A drone's arm folds at a hinge beside the hub. This part locks the arm straight for flight and is worked by hand, perhaps with cold fingers. Distances run outward along the arm from the face where arm and hinge block meet.

- Hinge block: male thread M36 x 2 from 0 back to -15.5 mm; a shoulder at -19 mm.
- Arm fitting: a plug 33 mm across from 0 to 12 mm. From there on the arm is a smooth carbon tube of 30 mm.
- The plug's face must be pulled against the block's.
- Moment at the face: 53 N m at full thrust.
- Released, the part must stay on the arm and fold with it; locked, it must not shake loose.
- Outdoor use, rain.
- 7,200 a year.

The thread is on one side of the joint and the plug on the other, which suits a union nut: its shoulder, 12 mm out, bears on the plug's outer end and draws the faces together. The bore behind the shoulder is 30.3 mm, so the collar slides along the tube when undone.

I turn it from 6061-T6 tube, which wastes less than bar. Thread and shoulder are cut in one chucking, so that the shoulder pulls square. The outside is 42 mm, a good handful. At the thread's relief the wall is 2.7 mm, where 53 N m / 3,080 mm³ gives 17 MPa.

On a smooth outside, cold, wet fingers slip before the collar is tight. So the barrel has a straight knurl of 1 mm pitch, cut 0.5 mm deep from the mouth, where the wheel can enter, to -1 mm. That leaves 2.5 mm of wall over the thread, the thinnest under load, where 53 N m / 2,740 mm³ gives 19 MPa.

A groove in the tail takes a 30 x 1.5 mm O-ring and leaves it 1.2 mm of height. Squeezed on the tube, it brakes the collar against vibration, keeps water out at the tail and holds the loose collar in place. The threaded end has no seal; water that gets in there runs out through a drain in the hub. The surface is anodised.

The part in build123d (millimetres):

```python
"""Lock collar. A union nut: it screws onto the block, and its shoulder draws the fitting's face against the block's."""

from build123d import *

LOCK_D = 36
PLUG_D = 33
PLUG_L = 12
PLUG_PLAY = 0.2
COLLAR_D, COLLAR_WAIST_D, COLLAR_TAIL_D, COLLAR_BORE = 42, 39.5, 38.5, 30.3
COLLAR_MOUTH_X, COLLAR_BARREL_X, COLLAR_STEP_X, COLLAR_END_X = -13.5, 6, 22, 29
COLLAR_NECK_D, COLLAR_NECK_W = 36.5, 3.2  # it sets off the bead at the tail
COLLAR_RELIEF_D, COLLAR_RELIEF_XS = 36.6, (0, 4)
RING_X = 26
RING_GROOVE_D = 32.4
RING_GROOVE_W = 2
KNURL_END_X, KNURL_DEPTH, KNURL_COUNT = -1, 0.5, 130  # 1 mm pitch, cut from the mouth; it ends short of the thread's relief


def turned(profile, axis=Axis.Z):
    """A body of revolution from (radius, place along the axis)."""
    with BuildPart() as body:
        with BuildSketch(Plane.XZ):
            Polygon(*(p if axis == Axis.Z else p[::-1] for p in profile), align=None)
        revolve(axis=axis)
    return body.part


def make_tube(d, inside, length):
    with BuildPart() as tube:
        with BuildSketch():
            Circle(d / 2)
            Circle(inside / 2, mode=Mode.SUBTRACT)
        extrude(amount=length)
    return tube.part


COLLAR_PROFILE = [(COLLAR_TAIL_D / 2 - 1, COLLAR_END_X), (COLLAR_TAIL_D / 2, COLLAR_END_X - 1), (COLLAR_TAIL_D / 2, COLLAR_STEP_X + 1), (COLLAR_WAIST_D / 2, COLLAR_STEP_X),
                  (COLLAR_D / 2, COLLAR_BARREL_X), (COLLAR_D / 2, COLLAR_MOUTH_X + 1), (COLLAR_D / 2 - 1, COLLAR_MOUTH_X)]
COLLAR_SEAT = [((PLUG_D + PLUG_PLAY) / 2, COLLAR_RELIEF_XS[1]), ((PLUG_D + PLUG_PLAY) / 2, PLUG_L), (COLLAR_BORE / 2, PLUG_L)]
COLLAR_GROOVES = ((COLLAR_RELIEF_D, *COLLAR_RELIEF_XS), (RING_GROOVE_D, RING_X - RING_GROOVE_W / 2, RING_X + RING_GROOVE_W / 2))

inside = [(LOCK_D / 2 + 0.3, COLLAR_MOUTH_X), (LOCK_D / 2, COLLAR_MOUTH_X + 0.3), (LOCK_D / 2, COLLAR_RELIEF_XS[1]), *COLLAR_SEAT, (COLLAR_BORE / 2, COLLAR_END_X)]
with BuildPart() as collar:
    add(turned([*COLLAR_PROFILE, *inside], Axis.X))
    for d, x0, x1 in COLLAR_GROOVES:
        add(turned([(0, x0), (d / 2, x0), (d / 2, x1), (0, x1)], Axis.X), mode=Mode.SUBTRACT)
    with Locations(Pos(COLLAR_STEP_X, 0, 0) * Rot(0, 90, 0)):
        add(make_tube(COLLAR_D, COLLAR_NECK_D, COLLAR_NECK_W), mode=Mode.SUBTRACT)
    with BuildSketch(Plane.YZ.offset(COLLAR_MOUTH_X)):  # the knurl's grooves, 90 degrees wide
        with PolarLocations(COLLAR_D / 2, KNURL_COUNT):
            RegularPolygon(KNURL_DEPTH, 4)
    extrude(amount=KNURL_END_X - COLLAR_MOUTH_X, mode=Mode.SUBTRACT)

result = collar.part
```
